Wanted: the insulation between a charging strip and the metal bar that carries it, on a drone's landing dock.

The bar is painted aluminium tube, and its face is 12 mm high. The tube's edges are rounded by 2 mm, so the middle 8 mm of the face are flat. The strip is brass, 432 mm long, 9 mm high and 1 mm thick. It sits in the middle of that face and carries 50.4 V and 10 A. Spring contacts on the aircraft touch it within 15 mm of two places, 186 mm on either side of its middle. The bar also pushes the aircraft through the strip, with up to 125 N at each of these two places.

Paint alone won't do as insulation, because the pushing wears it through. Nothing may stand above or below the bar's face. The dock is outdoors, and rain can reach the joint. Count on 100 a year.

The insulator sits in the line of push, so it must be tough as well as insulating. Polycarbonate takes knocks without cracking. A flat strip, milled from 1.5 mm sheet, is enough. A laser would char the edge, and char conducts.

It is 12 mm high, the full height of the bar's face, and so leaves a 1.5 mm border above and below the brass. At the ends there is room for more, so it is 438 mm long and stands out by 3 mm. The corners are rounded by 1 mm.

It has no holes, since a screw would bridge the insulation. Glue holds it to the 8 mm flat of the bar's face, and the brass to it. The narrow border can be bridged by a film of water, so leakage in rain has to be tested.

The model, in build123d:

```python
"""Strip insulator, drawn lying flat: y runs up the bar's face, and z out from it."""

from build123d import *

TRACK = 186
BAR_H = 12


def block(xs, ys, zs, r=0, mode=Mode.ADD):
    """A box between limits, with upright corners of radius r."""
    with BuildSketch(Plane.XY.offset(min(zs))) as base:
        with Locations((sum(xs) / 2, sum(ys) / 2)):
            size = abs(xs[1] - xs[0]), abs(ys[1] - ys[0])
            RectangleRounded(*size, r) if r else Rectangle(*size)
    extrude(base.sketch, abs(zs[1] - zs[0]), mode=mode)


def both(half):
    return -half, half


STRIP_L = 2 * TRACK + 60

with BuildPart() as strip:
    block(both(STRIP_L / 2 + 3), both(BAR_H / 2), (0, 1.5), 1)

result = strip.part
```
